- A printer's welded frame needs five cross members along its width, all to one design: three at the rear (bottom, mid-height, top), one at the front at mid-height, one under the chamber.
- Each fits between 30 x 30 mm tubes whose facing sides are 987 mm apart, and lies flush with them.
- Positions along the rail count from its middle, plus to the right; all lie on the middle line of a face.
- Rear panel, removable: M4 screws at ±140 and ±440 in the rear face of the three rear rails.
- Roof, removable: M4 at ±140 and ±440 in the top face of the upper rear rail.
- Chamber floor: M4 at ±140 in the top face of the rail below it.
- Filament tube holder: M4 at +65 and +90 in the front face of the upper rear rail.
- Largest load: 600 N at mid-span of the rear mid-height rail, of which 300 N is the bed with a full print and the rest its lift, the deck and the gantry.
- 300 a year.

Five places ask for the same length and differ only in their screws, so I put every hole pattern into one rail and leave some holes empty. That gives one saw stop and one hole pattern for 300 pieces a year.

The rail is S235 square tube, 30 x 30 x 2 mm, 987 mm long, with square ends for welding, and powder coated with the frame. Taken as a beam on free ends, it sees 600 x 987 / 4 = 148,000 N mm. Over a section modulus of about 1,860 mm³ that is 80 N/mm², about a third of the steel's yield.

The covers come off for service and the tube is closed, so the threads are flush M4 rivet nuts in countersunk 6 mm holes. There are four in the rear face, four in the top and two in the front. Each hole goes through one wall only. Top and rear holes share their positions along the rail, so the roof and the rear panel have the same screw spacing.

The part in build123d (millimetres):

```python
"""Long rail."""

from functools import cache
from build123d import *

W = 1050
T = 1.5
TUBE = 30
TUBE_WALL = 2
TUBE_R = 3
LEFT, RIGHT = T + TUBE / 2, W - T - TUBE / 2
XM = W / 2
LONG = RIGHT - LEFT - TUBE
LONG_HOLES = (-440, -140, 140, 440)
TUBE_BRACKET_HOLES = (590, 615)
LEAD_IN = 0.5
RIVET_HOLE = {4: 6, 5: 7}
X, Y, Z = Vector(1, 0, 0), Vector(0, 1, 0), Vector(0, 0, 1)
AXES = {"x": X, "y": Y, "z": Z}
CUT, O = Mode.SUBTRACT, [(0, 0)]


def about(middle, size):
    return middle - size / 2, middle + size / 2


def spot(axis, level, place):
    u, v = place
    return Vector({"x": (level, u, v), "y": (u, level, v), "z": (u, v, level)}[axis])


def raise_sketch(axis, sketch, span, mode=Mode.ADD):
    """Extrudes a sketch along an axis, between two levels."""
    plane = {"x": Plane.YZ.offset(min(span)), "y": Plane.XZ.offset(-min(span)), "z": Plane.XY.offset(min(span))}[axis]
    extrude(plane.location * sketch, amount=max(span) - min(span), dir=AXES[axis], mode=mode)


def pad(axis, size, r, places, span, mode=Mode.ADD):
    """Rectangles with round corners."""
    with BuildSketch(mode=Mode.PRIVATE) as outline:
        with Locations(*places):
            RectangleRounded(*size, r) if r else Rectangle(*size)
    raise_sketch(axis, outline.sketch, span, mode)


def rod(axis, d, places, span, mode=Mode.ADD):
    with BuildSketch(mode=Mode.PRIVATE) as outline:
        with Locations(*places):
            Circle(d / 2)
    raise_sketch(axis, outline.sketch, span, mode)


def drill(axis, d, places, span):
    rod(axis, d, places, span, CUT)


def bore(axis, d, places, span):
    """A hole for a fit, with a lead-in at span[0]."""
    drill(axis, d, places, span)
    with Locations(*(Plane(spot(axis, span[0], p), z_dir=AXES[axis] * (span[1] - span[0])) for p in places)):
        Cone(d / 2 + LEAD_IN, d / 2, LEAD_IN, align=(Align.CENTER, Align.CENTER, Align.MIN), mode=CUT)


def tube(axis, length, size=TUBE, wall=TUBE_WALL, r=TUBE_R):
    pad(axis, (size, size), r, O, about(0, length))
    pad(axis, (size - 2 * wall, size - 2 * wall), max(r - wall, 0), O, about(0, length), CUT)


def rivet_holes(axis, d, places, side=1):
    """Countersunk holes for flush rivet nuts, in one wall of a frame tube."""
    bore(axis, RIVET_HOLE[d], places, (side * TUBE / 2, 0))


@cache
def make_long_rail():
    with BuildPart() as rail:
        tube("x", LONG)
        for axis in "yz":
            rivet_holes(axis, 4, [(x, 0) for x in LONG_HOLES])
        rivet_holes("y", 4, [(x - XM, 0) for x in TUBE_BRACKET_HOLES], -1)
    return rail.part


result = make_long_rail()
```
